This pin is the conductor and backbone of a 10 A plug that links two current bars. Take the underside of its moulded collar as datum.

Below it, the pin passes through two 4.4 mm holes in 2 mm bars, with middles at 6.2 and 19.0 mm. There is 28 mm of free depth. At each bar it carries a loose spring cage, slit from end to end so that it can be spread and slid on over the lower tip: 5 mm long, 3.58 mm bore, end bands 3.7 mm outside. In use the cage grows 0.07 mm. In the hole, the leaves' inner faces lie at 4.28 mm diameter and may be pushed in only 0.03 mm further.

Above the datum, plastic is moulded round the pin: 7.4 mm across up to 8.2 mm, 6 mm up to 11.5 mm, then narrowing to about 5 mm at 12.5 mm. Keep 0.8 mm of plastic over the metal.

The plastic is pulled upwards with 60 N, and knocked sideways with 30 N at 24.7 mm. We need 50,000 a year, for dry cabinets.

The sideways knock sets the shaft. At 3.5 mm diameter, 30 N acting 27.95 mm above the upper seat's shoulder gives 199 MPa, against about 310 MPa for C360 brass. That brass also turns freely and carries 10 A at about 1 A/mm². Silver plating keeps the contact faces good.

Each cage gets a 3.58 mm seat, 5.2 mm long, so it has 0.2 mm of end play for its 0.07 mm of growth. Square shoulders of 3.9 mm trap it and stand 0.1 mm proud of the bands all round. A barrel-shaped ridge of 4.22 mm in the middle of the seat stops the leaves after 0.03 mm.

In the plastic, a 4.5 mm boss, 3.5 mm long, takes the 60 N pull on a 6.3 mm² ledge at 9.5 MPa. It is the largest diameter, so the pin is turned from 4.5 mm bar. Both ends have 0.5 mm chamfers; the lower one finds the holes.

The model, in OpenSCAD:

```openscad
// Pin, upright, with z = 0 at its lower tip; the underside of the collar, the brief's datum, is at z = 25.2.

$fn = 96;

BAR_HOLE_D = 4.4;  // H8, chamfered on both sides
BAR_PITCH = 12.8;
CAGE_L = 5;
BAND_D = 3.7;  // a little sunk between the pin's shoulders
STRIP_T = 0.06;
END_PLAY = 0.2;  // lets the cage lengthen as its leaves flatten
LOWER_CAGE_Z = 6.1;
CAGE_ZS = [LOWER_CAGE_Z, LOWER_CAGE_Z + BAR_PITCH];
SHAFT_D = 3.5;
END_CHAMFER = 0.5;
PIN_L = 37.5;
BOSS_D = 4.5;  // knurled; anchors the pin in the collar
BOSS_Z = 27.5;
BOSS_L = 3.5;
SEAT_D = BAND_D - 2 * STRIP_T;  // h8; the bands lie flat on it
SEAT_L = CAGE_L + END_PLAY;
SEAT_ZS = [for (z = CAGE_ZS) z + END_PLAY / 2];
SHOULDER_D = 3.9;  // square to the seat; traps the cage and keeps the bars off its edges
SHOULDER_W = 0.15;
SHOULDER_LEAD = (SHOULDER_D - SHAFT_D) / 2;
SIDE_PLAY = 0.03;  // in the bar's hole, until a leaf lies on the ridge
RIDGE_D = BAR_HOLE_D - 2 * (STRIP_T + SIDE_PLAY);  // h8; stops the leaves under a side load
RIDGE_L = 2.8;
RIDGE_STEPS = 24;

// One seat with its ridge and both shoulders, about its middle.
module seat_section() {
    end = SEAT_L / 2;
    foot = end + SHOULDER_W + SHOULDER_LEAD;
    rise = (RIDGE_D - SEAT_D) / 2;
    ridge_r = (pow(RIDGE_L / 2, 2) + pow(rise, 2)) / (2 * rise);
    ridge_a = asin(RIDGE_L / 2 / ridge_r);
    polygon(concat(
        [[0, -foot], [SHAFT_D / 2, -foot], [SHOULDER_D / 2, -end - SHOULDER_W],
         [SHOULDER_D / 2, -end], [SEAT_D / 2, -end]],
        [for (i = [0 : RIDGE_STEPS])
            let (a = ridge_a * (2 * i / RIDGE_STEPS - 1))
            [RIDGE_D / 2 - ridge_r + ridge_r * cos(a), ridge_r * sin(a)]],
        [[SEAT_D / 2, end], [SHOULDER_D / 2, end],
         [SHOULDER_D / 2, end + SHOULDER_W], [SHAFT_D / 2, foot], [0, foot]]
    ));
}

module shaft_section() {
    r = SHAFT_D / 2;
    polygon([
        [0, 0], [r - END_CHAMFER, 0], [r, END_CHAMFER],
        [r, PIN_L - END_CHAMFER], [r - END_CHAMFER, PIN_L], [0, PIN_L]
    ]);
}

module pin() {
    rotate_extrude() {
        shaft_section();
        for (z = SEAT_ZS)
            translate([0, z]) seat_section();
        translate([0, BOSS_Z]) square([BOSS_D / 2, BOSS_L]);
    }
}

pin();
```
